Design the spindle of a battery spice mill, 100,000 a year, for dry salt and pepper. Heights count from the top face of its upper bush. The motor head drives a 4.5 mm square that ends at +18.5. Two 5.5 mm bores guide the shaft between 0 and -18.5, and it must pass through both. A washer 0.5 thick lies on the top face, and a DIN 6799 clip for a 4 mm groove rests on it, carrying up to 330 N downward. A grinding cone with a 4.6 mm square bore slides between -30 and -42, and a keyed bush below it reaches down to -44.7. An M4 × 0.7 insert, 6 long, travels between -46 and -53.2. There an M3 washer must stop it for good, against 740 N. Nothing may reach below -56. The head stalls at 1.5 N m, with 190 N sideways at -36.5.

Salt calls for stainless steel, here 304 cold formed from wire. The journal is round, 5.45 mm, and the squares above and below it are 4.5 across flats with corners on the same 5.45 circle, so the whole shaft slips through the bushes.

The clip groove, 4 mm across, is the weakest section under torque: 16 × 1500 / (π × 4³) = 119 MPa in shear. The side force bends the square below the bushes more: 190 × 18 / 11 = 310 MPa at its corners, close to the wire's yield of 350. The thread is rolled over 7.7 mm, so the insert's 6 mm stay engaged at both ends of its travel.

A nut below the M3 washer could come loose into the food. The tail is therefore 3.1 mm across and drilled 2.1, annealed, and flared to 4.3 over the washer at assembly. Its wall of 4.1 mm² sees 740 / 4.1 = 180 MPa.

CAD program (FreeCAD, mm):

```python
"""Shaft, its tail flared as after assembly; z = 0 is the tip of the tail, 54.7 below the top face of the upper bush."""

import FreeCAD as App
import Part
from FreeCAD import Vector
from math import radians, tan

DRAFT = 1
SEAT_Z = 29
HUB_SEATS = (11, 26.5)  # the faces on which the flanges of the two bushes lie
FLANGE_T = 1.5
BUSH_BORE = 5.5
WASHER_T = 0.5
SHAFT_TOP = 75.5
SHAFT_FLATS = 4.5
SHAFT_CHAMFER = 0.45
SHAFT_D, JOURNAL_INSET = BUSH_BORE - 0.05, 0.4  # it is round inside the hub, and ends so far short of each washer
THREAD_D, PITCH, THREAD_L, BLANK_D, TAPER_L = 4, 0.7, 7.7, 3.55, 1.7  # M4
TAIL_D, HEAD_D, HEAD_H, HEAD_LIP = 3.1, 4.3, 1, (0.4, 0.2)  # the hollow, annealed tail is flared to a cone over the stop washer
TAIL_BORE, TAIL_DEPTH, DRILL_POINT = 2.1, 1.3, 118  # its wall gives way before the clip groove does
CLIP = (4, 9, 0.7)
GROOVE_PLAY = 0.05
STOP_WASHER = (3.2, 7, 0.5)  # ISO 7089 M3: bore, outside, thickness
RING_H = 11.5
OUTLET_R = 10.6
CONE_R = 9.85
RIM_H = 1.8
SPACER_H = 3
KNOB_H = 8.5
FINE_STOP = 300
COARSE_STOP = -300
LIFTS = [PITCH * angle / 360 for angle in (COARSE_STOP, FINE_STOP)]  # of the cone, from the middle setting
RING_Z = SEAT_Z - RING_H
CONE_Z = RING_Z + OUTLET_R - CONE_R - LIFTS[1] - RIM_H
SPACER_Z = CONE_Z - SPACER_H
KNOB_Z = SPACER_Z - KNOB_H
STOP_Z = KNOB_Z + LIFTS[0] - STOP_WASHER[2]
SHAFT_Z = STOP_Z - HEAD_H
HUB_ENDS = (SEAT_Z + HUB_SEATS[0] - FLANGE_T, SEAT_Z + HUB_SEATS[1] + FLANGE_T)  # where the washers run on the bushes
CLIP_Z = HUB_ENDS[1] + WASHER_T
SHAFT_L, GROOVE_Z, GROOVE_W = SHAFT_TOP - SHAFT_Z, CLIP_Z - SHAFT_Z, CLIP[2] + GROOVE_PLAY
THREAD = (HEAD_H + STOP_WASHER[2], HEAD_H + STOP_WASHER[2] + THREAD_L)
JOURNAL = (HUB_ENDS[0] + JOURNAL_INSET - SHAFT_Z, HUB_ENDS[1] - JOURNAL_INSET - SHAFT_Z)


def lean(height, angle=DRAFT):
    """How far a drafted wall moves aside over its height."""
    return height * tan(radians(angle))


start, end = THREAD
shoulder = end + PITCH
side = [
    (0, TAIL_DEPTH + lean(TAIL_BORE / 2, 90 - DRILL_POINT / 2)), (TAIL_BORE / 2, TAIL_DEPTH), (TAIL_BORE / 2, HEAD_H - 0.1),
    (HEAD_D / 2 - HEAD_LIP[0], 0), (HEAD_D / 2, HEAD_LIP[1]), (STOP_WASHER[0] / 2, HEAD_H),
    (TAIL_D / 2, HEAD_H), (TAIL_D / 2, start), (THREAD_D / 2, start), (THREAD_D / 2, end),
    (BLANK_D / 2, end), (BLANK_D / 2, shoulder), (SHAFT_D / 2, shoulder + TAPER_L),
    (SHAFT_D / 2, SHAFT_L - SHAFT_CHAMFER), (SHAFT_D / 2 - SHAFT_CHAMFER, SHAFT_L), (0, SHAFT_L),
]
profile = Part.makePolygon([Vector(x, 0, z) for x, z in side + side[:1]])
shaft = Part.Face(profile).revolve(Vector(0, 0, 0), Vector(0, 0, 1), 360)

# The lip of the flared head
lip = [e for e in shaft.Edges if e.BoundBox.ZMax < HEAD_LIP[1] + 0.1 and e.isClosed()]
shaft = shaft.makeFillet(0.1, lip)

# Clip groove
groove = Part.makeCylinder(SHAFT_D, GROOVE_W, Vector(0, 0, GROOVE_Z))
groove = groove.cut(Part.makeCylinder(CLIP[0] / 2, GROOVE_W, Vector(0, 0, GROOVE_Z)))
shaft = shaft.cut(groove)

# Squares below and above the journal
for low, high in ((shoulder, JOURNAL[0]), (JOURNAL[1], SHAFT_L)):
    square = Part.makeBox(SHAFT_FLATS, SHAFT_FLATS, high - low, Vector(-SHAFT_FLATS / 2, -SHAFT_FLATS / 2, low))
    flats = Part.makeCylinder(SHAFT_D, high - low, Vector(0, 0, low)).cut(square)
    shaft = shaft.cut(flats)

result = shaft.removeSplitter()
Part.show(result)
```
